- Hangs a hi-hat cymbal from the clutch's cam and turns round the pull rod.
- Heights are from its lower end.
- Rod: passes through off-centre, its surface up to 3.3 mm from the axis, without touching.
- 7/16-20 UNF threads mate with a lock insert (3.3 to 15 mm), two hand nuts (36.5 to 60 mm) and the lever (60.2 to 70.8 mm).
- The lower end runs home on a lip with a 7.7 mm hole; locking presses them together with 2.5 kN.
- Cymbal: 12.7 mm hole, at about 27 mm. No thread may touch its edge.
- Cam: stands on the lever at 70.8 mm, 14.5 mm high. Its bore is 9.4 mm, but 9.6 mm in the lowest 6.5 mm. It must sit tight.
- Pedal load: 300 N along the axis.
- Sweat and drinks; 6,000 a year.

Rod and thread leave little wall, so this is steel: S355, turned from thick-walled tube and chromed, with the threads cut under size for the plating.

The 7.5 mm bore clears the rod by 0.45 mm. Between 20 and 34 mm a plain band, 9.4 mm across, lies in the cymbal's hole with 1.65 mm of room all round, and the threads stop on either side. Its 0.95 mm wall has 25 mm² of section, and even there the full 300 N would give only 12 MPa. The 2.5 kN at the locked end gives up to 110 MPa on its face, well under the steel's 355 MPa.

Above the lever a plain spigot, 9.42 mm across and 14 mm long, presses into the cam's upper bore; the chrome adds to the grip. The spigot clears the wider foot. Tapers lead into each thread and into the press fit.

The part in FreeCAD (millimetres):

```python
"""Tube."""

import FreeCAD as App
import Part
from FreeCAD import Vector

UNF_D = 11.11
CAM_BORE = 9.4
SPIGOT_L, CAM_PRESS = 14, 0.02  # the cam's seat on the tube, whose chrome doubles the interference
LEVER_H = 10.6
NUT_H = 5.9
FELT_H = 12
THREAD_BARE = 9.4
TUBE_BORE, BAND_D, BAND_FROM, BAND_TO = 7.5, 9.4, 20, 34  # a plain band lies in the cymbal's hole
CUP_H = 18
LIP = 3
CUP_Z = 5.9
TUBE_Z = CUP_Z + LIP
FELT_Z = CUP_Z + CUP_H
NUT_Z = FELT_Z + 2 * FELT_H
LEVER_Z = NUT_Z + 2 * NUT_H + THREAD_BARE
CAM_Z = LEVER_Z + LEVER_H
TUBE_SHOULDER = CAM_Z - TUBE_Z
TUBE_L = TUBE_SHOULDER + SPIGOT_L


def turned(*points):
    """A revolve about z from its (radius, z) corners."""
    corners = [Vector(x, 0, z) for x, z in points]
    profile = Part.Face(Part.makePolygon(corners + corners[:1]))
    return profile.revolve(Vector(0, 0, 0), Vector(0, 0, 1), 360)


r, band, bore, spigot = UNF_D / 2, BAND_D / 2, TUBE_BORE / 2, (CAM_BORE + CAM_PRESS) / 2
step = r - band

result = turned((bore, 0), (band, 0), (r, step), (r, BAND_FROM - step), (band, BAND_FROM), (band, BAND_TO), (r, BAND_TO + step),
                (r, TUBE_SHOULDER - step), (spigot, TUBE_SHOULDER), (spigot, TUBE_L - 0.8), (spigot - 0.3, TUBE_L), (bore, TUBE_L))
Part.show(result)
```
